Design the link between a welding robot's elbow and its tilting wrist. Origin: the roll axis at the roll reducer's output face; x forward, y left, z up, in mm.

- Roll reducer: output 142 across, twelve M5 screws on a 132 circle. The elbow's barrel, 160 across, ends at x = −5.
- Tilt axis: along y at x = 362. Its reducer enters from the left: body 72, flange 93 seated at y = 66, eight M5 on 82. A bearing journal enters from the right: pilot 48, flange 66 seated at y = −74, four M4 on 57.
- The wrist fills y = −64 to 43 and folds back to 130 behind the tilt axis.
- A 22 torch cable runs along x. Two 7 motor leads enter beside it: one for the tilt motor, one that goes on through the bearing journal to a motor in the wrist.
- The tilt motor, 60 square and 100 long, lies parallel to y, 230 from the tilt axis by belt. Its direction from there is yours.

Root moment in an emergency stop: 300 N m. Every kilogram burdens the shoulder. Spatter and dust. 400 yearly.

Low weight and a hollow, forked shape point to an aluminium casting. At 400 a year I choose sand-cast A356; sand cores make the fork, the hollow and the belt and cable pockets.

The fork's slot is 120 mm wide and reaches 172 mm behind the tilt axis, 42 more than the folded wrist needs, which leaves the cable room to bend.

The motor lies back along a line 17.5° above the roll axis, so its centre is 230 × sin 17.5° = 69 mm up. Its lowest corner is at about 32 mm, and the cable under it stays below 20. A hump with walls of 7 to 10 mm covers it.

The root has a 142 mm recess, 3 mm deep, that centres it on the reducer. The stop moment pulls each screw with 4 × 300 / (12 × 0.132) = 760 N, far below an M5's preload.

The 72 and 48 mm seats face each other across the fork and carry one axis, so they are bored in one holding.

The part in CadQuery (millimetres):

```python
"""Forearm. Its x starts at the elbow, 244 mm behind the brief's origin."""

import math
import cadquery as cq

FOREARM = 606
X, Y, Z = cq.Vector(1, 0, 0), cq.Vector(0, 1, 0), cq.Vector(0, 0, 1)
DRAFT = 1.2
CROWN = [math.tan(math.radians(a)) for a in (1.5, 2.6)]  # draft of the forearm's back and belly
LEAD = 0.5
PITCH = {3: 0.5, 4: 0.7, 5: 0.8}
POINT = 0.5 / math.tan(math.radians(70))  # length of a 140 degree drill point, per mm of diameter
MARK_W = 6
MARK_DEPTH = 6
MARK_RUN = 12
J5_PIN_AT = (39, 15)
SEAM = 2  # gap between two links
TUBE_R = 80
TUBE_FRONT = 239
J4_OUT = 142
J4_OUT_PCD = 132
J4_FACE_X = 244
J5_CENTRES = 230
BELT_ANGLE = 17.5
ROOT_X = TUBE_FRONT + SEAM
SIDE_Y = 98
NOSE_R = 52
RIGHT_NOSE_R = 50
FOREARM_ROWS = [(ROOT_X - 6, 80, -80, 80, 76, 76), (256, 80, -80, 81, 75, 76), (276, 84, -69, 96, 60, 64), (298, 90, -37, 112, 44, 40),
                (330, 95, -8, 121, 28, 20), (370, 96, 3, 124.5, 18, 12), (420, 96, 0, 110, 16, 11), (480, 96, -16, 85.5, 14, 11),
                (545, 96, -38, 62, 12, 10), (FOREARM - 8, 96, -52, 52, 10, 10)]
HUMP_ROWS = [(250, 56, -56, 56, 52, 52), (262, 59, -58, 60, 54, 54), (280, 77, -52, 90, 52, 50), (300, 83, -23, 105, 37, 30), (330, 86, 1, 112, 20, 12),
             (370, 86, 13, 114.5, 9, 4), (426, 86, 8, 98, 8, 4)]
SLOT_X, SLOT_LEFT, SLOT_RIGHT, LEFT_NOSE_Y, CONDUIT_WAY, CONDUIT_X = 434, 54, -66, 45, 52, 284
BELT_COVER = [(0, 0, NOSE_R), (252, 0, 45), (205, 0, 45), (108, 338, -300)]
BELT_COVER_SCREWS = [(26, -46.8), (30, 42.5), (108, 33.5), (125, -44), (281, 28.5), (281, -28.5)]
CABLE_COVER = [(0, 0, 43), (176, -5, 36), (98, 228, -200)]
CABLE_COVER_SCREWS = [(-38.5, 0), (90, 23.6), (90, -37.5), (207.5, -5)]
LAND = 9
LEFT_FLOOR = 66
RIGHT_FLOOR = -74
J5_EARS = 42
J5_FLANGE = 93
J5_PCD = 82
J5_BODY = 72
J5_SCREWS = 8
TRUNNION_FLANGE = 66
TRUNNION_PCD = 57
TRUNNION_PILOT = 48


def polar(r, angle):
    return r * math.cos(math.radians(angle)), r * math.sin(math.radians(angle))


def spread(count, first=0.0):
    return [first + 360 * k / count for k in range(count)]


def circle_of(plane, pcd, angles):
    return [plane.toWorldCoords(polar(pcd / 2, a)) for a in angles]


def outline(sketch, circles, inset=0.0):
    """A wire that runs anticlockwise round circles (u, v, r) like a belt; r below 0 is a hollow, 0 a corner."""
    circles = [(u, v, r - inset if r else 0) for u, v, r in circles]
    runs = []
    for (au, av, ra), (bu, bv, rb) in zip(circles, circles[1:] + circles[:1]):
        way = math.atan2(bv - av, bu - au) - math.asin((rb - ra) / math.hypot(bu - au, bv - av))
        u, v = math.sin(way), -math.cos(way)
        runs.append(((au + u * ra, av + v * ra), (bu + u * rb, bv + v * rb), rb))
    sketch = sketch.moveTo(*runs[0][0])
    for (_, end, r), after in zip(runs, runs[1:] + runs[:1]):
        sketch = sketch.lineTo(*end)
        if r:
            sketch = sketch.tangentArcPoint(after[0], relative=False)
    return sketch.wire()


def spun(profile, point, out):
    """A solid of revolution through points (diameter, z), with z along out."""
    plane = cq.Plane(origin=point, xDir=Z, normal=Z.cross(out))
    return cq.Workplane(plane).polyline([(d / 2, z) for d, z in profile]).close().revolve(360, (0, 0), (0, 1))


def tapped(points, out, d, depth):
    return points, out, d, depth, "tap"


def first_drill(d, depth, kind):
    """Diameter and depth of the drill that comes before the tap or reamer."""
    if kind == "tap":
        return round((d - PITCH[d]) * 20) / 20, depth + 2 * PITCH[d]
    return round((d - 0.2) * 20) / 20, depth + 1


def drill(part, *groups):
    for points, out, wide, deep, kind in groups:
        d, depth = first_drill(wide, deep, kind)
        profile = [(0, 0.5), (wide, 0.5), (wide, -deep), (d, -deep), (d, -depth), (0, -depth - POINT * d)]
        part = part.cut(cq.Compound.makeCompound([spun(profile, p, out).val() for p in points]))
    return part


def bore(part, *seats):
    for point, out, steps, fits in seats:
        profile, top = [(0, 0)], 0
        for d, depth in steps:
            profile += [(d + 2 * LEAD, -top), (d, -top - LEAD)] if d in fits else [(d, -top)]
            profile.append((d, -depth))
            top = depth
        part = part.cut(spun(profile + [(0, -top)], point, out))
    return part


def even(rows, count):
    """Rows at even steps of their first number, on curves that pass through the given ones and never overshoot them."""
    rates = [[(v - u) / (b[0] - a[0]) for u, v in zip(a, b)] for a, b in zip(rows, rows[1:])]
    slopes = [rates[0], *([2 * p * q / (p + q) if p * q > 0 else 0 for p, q in zip(a, b)] for a, b in zip(rates, rates[1:])), rates[-1]]
    out = []
    for i in range(count):
        x = rows[0][0] + i * (rows[-1][0] - rows[0][0]) / (count - 1)
        k = max(j for j in range(len(rates)) if rows[j][0] <= x)
        h = rows[k + 1][0] - rows[k][0]
        t = (x - rows[k][0]) / h
        out.append([(1 + 2 * t) * (1 - t) ** 2 * a + t * (1 - t) ** 2 * h * p + t * t * (3 - 2 * t) * b + t * t * (t - 1) * h * q
                    for a, b, p, q in zip(rows[k], rows[k + 1], slopes[k], slopes[k + 1])])
    return out


def crowned(x, half, bottom, top, upper, lower):
    """A rounded section across x whose top and bottom fall away from the parting at y = 0."""
    high = top - (half - upper) * CROWN[0] - upper * math.hypot(1, CROWN[0])
    low = bottom + (half - lower) * CROWN[1] + lower * math.hypot(1, CROWN[1])
    circles = [(0, bottom, 0), (half - lower, low, lower), (half - upper, high, upper), (0, top, 0), (upper - half, high, upper), (lower - half, low, lower)]
    return outline(cq.Workplane("YZ", origin=(x, 0, 0)), circles).val()


def beam(y):
    """A workplane across y whose x lies back from the pitch axis along the belt line, and whose y lies up from that line."""
    x, z = polar(1, 180 - BELT_ANGLE)
    return cq.Workplane(cq.Plane(origin=(FOREARM, y, 0), xDir=(x, 0, z), normal=(0, 1, 0)))


def beam_point(back, up, y):
    return beam(y).plane.toWorldCoords((back, up))


def beam_rect(s0, s1, half, r, y0, y1):
    return beam(y0).moveTo((s0 + s1) / 2, 0).rect(s1 - s0, 2 * half).extrude(y1 - y0).edges("|Y").fillet(r)


def beam_pad(cover, inset, y0, y1):
    """A cover's outline from y0 to y1; it narrows outward."""
    narrow = abs(y1 - y0) * math.tan(math.radians(DRAFT))
    wires = [outline(beam(y), cover, i).val() for y, i in ((y0, inset), (y1, inset + narrow))]
    return cq.Workplane(obj=cq.Solid.makeLoft(wires, True))


ROOT_SEAT = ((ROOT_X, 0, 0), -X, [(J4_OUT, J4_FACE_X - ROOT_X)], (J4_OUT,))
J5_CASE_SEAT = ((FOREARM, SIDE_Y, 0), Y, [(J5_FLANGE + 2, SIDE_Y - LEFT_FLOOR), (J5_BODY, SIDE_Y - LEFT_NOSE_Y + 1)], (J5_BODY,))
TRUNNION_BORE_SEAT = ((FOREARM, RIGHT_FLOOR - 2, 0), -Y, [(TRUNNION_FLANGE + 1, 2), (TRUNNION_PILOT, SLOT_RIGHT - RIGHT_FLOOR + 3)], (TRUNNION_PILOT,))
ROOT_HOLES = tapped(circle_of(cq.Plane.named("YZ", (J4_FACE_X, 0, 0)), J4_OUT_PCD, spread(12, 15)), -X, 5, 10)
J5_CASE_HOLES = tapped(circle_of(cq.Plane.named("XZ", (FOREARM, LEFT_FLOOR, 0)), J5_PCD, spread(J5_SCREWS, 22.5)), Y, 5, 12)
TRUNNION_HOLES = tapped(circle_of(cq.Plane.named("XZ", (FOREARM, RIGHT_FLOOR, 0)), TRUNNION_PCD, spread(4, 45 - BELT_ANGLE)), -Y, 4, 10)
J5_PLATE_HOLES = tapped([beam_point(J5_CENTRES + s, t, LEFT_FLOOR) for s in (-J5_EARS, J5_EARS) for t in (-11, 11)], Y, 4, 9)
BELT_COVER_HOLES = tapped([beam_point(s, t, SIDE_Y) for s, t in BELT_COVER_SCREWS], Y, 3, 8)
CABLE_COVER_HOLES = tapped([beam_point(s, t, -SIDE_Y) for s, t in CABLE_COVER_SCREWS], -Y, 3, 8)
J5_PIN_X, J5_PIN_Z = polar(*J5_PIN_AT)
NOSE_PIN_HOLE = ([cq.Vector(FOREARM + J5_PIN_X, -SIDE_Y, J5_PIN_Z)], -Y, 5, SIDE_Y + SLOT_RIGHT + 1, "ream")
LEAD_CLIPS_AT, LEAD_CLIP_ARM = [(150, -24), (172, -4)], 9  # the tilt motor's lead and the wrist's, along the beam
LEAD_CLIP_HOLES = tapped([beam_point(s, t + LEAD_CLIP_ARM, RIGHT_FLOOR - 2) for s, t in LEAD_CLIPS_AT], -Y, 4, 6.5)


def forearm_skin():
    return cq.Workplane(obj=cq.Solid.makeLoft([crowned(*row) for row in even(FOREARM_ROWS, 30)]))


def fork_slot():
    return (
        cq.Workplane("XY")
        .box(FOREARM + 120 - SLOT_X, SLOT_LEFT - SLOT_RIGHT, 210, centered=False)
        .translate((SLOT_X, SLOT_RIGHT, -80))
        .edges("|Z")
        .fillet(48)
    )


def nose(r, y0, y1):
    """A barrel round the pitch axis; it narrows outward."""
    run = abs(y1 - y0)
    cone = cq.Solid.makeCone(r + 1.2, r + 1.2 - run * math.tan(math.radians(DRAFT)), run,
                             cq.Vector(FOREARM, y0, 0), Y if y1 > y0 else -Y)
    return cq.Workplane(obj=cone).faces("<Y").edges().fillet(4)


def forearm_body():
    slot_rims = cq.selectors.BoxSelector((SLOT_X - 1, SLOT_RIGHT - 1, -100), (FOREARM, SLOT_LEFT + 1, 140), boundingbox=True)
    return (
        forearm_skin()
        .cut(fork_slot())
        .edges("not |Z")
        .edges(slot_rims)
        .fillet(7)
        .cut(cq.Workplane("YZ", origin=(ROOT_X, 0, 0)).rect(200, 200).extrude(-10))
        .union(beam_pad(BELT_COVER, -0.6, 78, SIDE_Y))
        .union(beam_pad(CABLE_COVER, -0.6, -84, -SIDE_Y))
        .union(nose(RIGHT_NOSE_R, SLOT_RIGHT, 1.5 - SIDE_Y))
        .union(nose(NOSE_R, LEFT_NOSE_Y, SIDE_Y - 3))
    )


def forearm_room():
    """The conduit's way, the hump's hollow with the motor's room, and the pockets of both beams"""
    side = SIDE_Y + 1
    conduit = [(0, 270), (CONDUIT_WAY, 270), (CONDUIT_WAY, 340), (CONDUIT_WAY - 8, 400), (CONDUIT_WAY - 8, SLOT_X + 14), (0, SLOT_X + 14)]
    return (
        cq.Workplane(obj=cq.Solid.makeLoft([crowned(*row) for row in even(HUMP_ROWS, 14)]))
        .cut(beam_rect(150, J5_CENTRES + 72, 46, 30, LEFT_FLOOR - 12, 100))
        .cut(cq.Workplane("YZ", origin=(CONDUIT_X, 0, 0)).circle(CONDUIT_WAY / 2 + 6).extrude(SLOT_X - CONDUIT_X))
        .union(cq.Workplane("YZ", origin=(ROOT_X - 1, 0, 0)).circle(55).extrude(254 - ROOT_X + 1))
        .union(spun(conduit, (0, 0, 0), X))
        .union(beam_rect(J5_CENTRES - 33, J5_CENTRES + 34, 33, 10, -54, LEFT_FLOOR + 4))
        .union(outline(beam(LEFT_FLOOR + 2), BELT_COVER, LAND).extrude(side - LEFT_FLOOR - 2))
        .union(outline(beam(RIGHT_FLOOR - 2), CABLE_COVER, LAND).extrude(-side - RIGHT_FLOOR + 2))
    )


p = forearm_body().cut(forearm_room())
p = p.cut(beam_rect(J5_CENTRES - 52, J5_CENTRES + 52, 33, 24, LEFT_FLOOR, LEFT_FLOOR + 3))
p = bore(p, ROOT_SEAT, J5_CASE_SEAT, TRUNNION_BORE_SEAT)
p = drill(p, ROOT_HOLES, J5_CASE_HOLES, TRUNNION_HOLES, J5_PLATE_HOLES, BELT_COVER_HOLES, CABLE_COVER_HOLES, NOSE_PIN_HOLE, LEAD_CLIP_HOLES)
p = p.cut(cq.Workplane("YZ", origin=(ROOT_X, -TUBE_R - MARK_RUN / 2, 0)).slot2D(MARK_RUN + MARK_W, MARK_W).extrude(MARK_DEPTH))

result = p
```
